- Carries the ratings and connections of a mains transformer, and must stay readable for its life.
- The printed block is 80 x 20 mm.
- It sticks to a taped outer wall of radius 96.85 mm. The tape reaches 24 mm above and below mid-height, and the wall is free of leads from 200° to 320°.
- Clear film is wound tight over it afterwards, so it should not add more than 0.3 mm.
- The wall gets to about 100 °C.
- Yearly need: 5,000.

At 100 °C and under tight film, paper would brown and crease, so this is white polyester film, printed and die-cut from the roll.

The 80 x 20 mm print gets a margin of 4 mm at the ends and 2 mm above and below, which makes 88 x 24 mm. Round the wall that is 52°. Centred at 273° and 2 mm above mid-height, it stays in the free sector and wholly on the tape.

The stock is 0.1 mm thick, drawn as 0.2 mm, and takes the wall's curve. The corners have a 2 mm radius, because square ones lift first when the film is drawn over them.

The part in OpenSCAD (millimetres):

```openscad
// Rating label.

$fn = 96;

core_od = 179;
cap_room = 2.15;  // play, wall and draft at the rim
seam_t = 0.15;
seam_ro = core_od / 2 + cap_room + seam_t;
build_out = 1.5;
primary_ro = seam_ro + build_out;
insulation = 0.4;
layer = 3;
tape = 0.15;
label_t = 0.2;
over_wires = insulation + layer;
label_r = primary_ro + over_wires + tape;
rating = [label_r, 88, 24];  // radius, width along the arc, height
label_corner = 2;

// A label, curved as it lies on the ring but turned to face +x. The origin is on the ring's axis,
// at the label's own mid-height, which is 2 mm above the ring's.
module make_label(r, w, h) {
    chord = 2 * r * sin(w / 2 / r * 180 / PI);

    intersection() {
        linear_extrude(2 * h, center = true)
            difference() {
                circle(r + label_t, $fn = 720);
                circle(r, $fn = 720);
            }
        rotate([90, 0, 90])
            linear_extrude(2 * r)
                offset(r = label_corner)
                    square([chord - 2 * label_corner, h - 2 * label_corner], center = true);
    }
}

make_label(rating[0], rating[1], rating[2]);
```
